- Keeps a magnetic piston centred in its cylinder, so that no metal rubs on the bore.
- Datum: z = 0 on the steel ring that ends the magnet stack.
- Seat on the piston: a journal 11.96 mm across, from z = 0 to a shoulder at z = 9.15. Ring and shoulder are both 15.4 mm across. The seat is open at one end during assembly.
- Bore: stainless, honed to 16 mm H8, Ra 0.4.
- Load: 17 N of sideways magnetic pull on the piston, shared by two of these parts.
- Motion: strokes of 350 mm at up to 0.5 m/s.
- Environment: dry air up to 50 °C; the bore is greased at assembly and the air brings no oil.
- Yearly need: 1000.

With no oil in the air, the ring must run on the grease put in at assembly. I use acetal and cut a groove 2 mm wide and 0.4 mm deep round the middle as a store.

The outside is 15.92 mm, a play of 0.08 mm in the bore. From 20 to 50 °C acetal grows about 15.92 × 0.00011 × 30 = 0.05 mm, so the ring still runs free. The metal beside it has 0.3 mm of room on each side and stays off the bore.

The seat is open during assembly, so the ring needs no split and keeps its roundness. Its 12 mm hole slips over the journal, and its 9 mm length leaves 0.15 mm of float so that it is not pinched.

Even if one ring took all 17 N, the pressure on its 7 mm of running length would be 17/(15.92 × 7) = 0.15 MPa. It is turned from rod with both diameters in one chucking, which keeps the wall even.

The part in CadQuery (millimetres):

```python
"""Wear ring."""

import cadquery as cq

BORE = 16
GREASE_W, GREASE_H = 2, 0.4  # a groove round the ring's middle stores grease
WEAR_D = 15.92
WEAR_SEAT = 12
WEAR_L = 9


def ring(outside, hole, length):
    return cq.Workplane("XY").circle(outside / 2).circle(hole / 2).extrude(length)


wear = ring(WEAR_D, WEAR_SEAT, WEAR_L).cut(
    ring(BORE, WEAR_D - 2 * GREASE_H, GREASE_W).translate((0, 0, (WEAR_L - GREASE_W) / 2))
)

result = wear
```
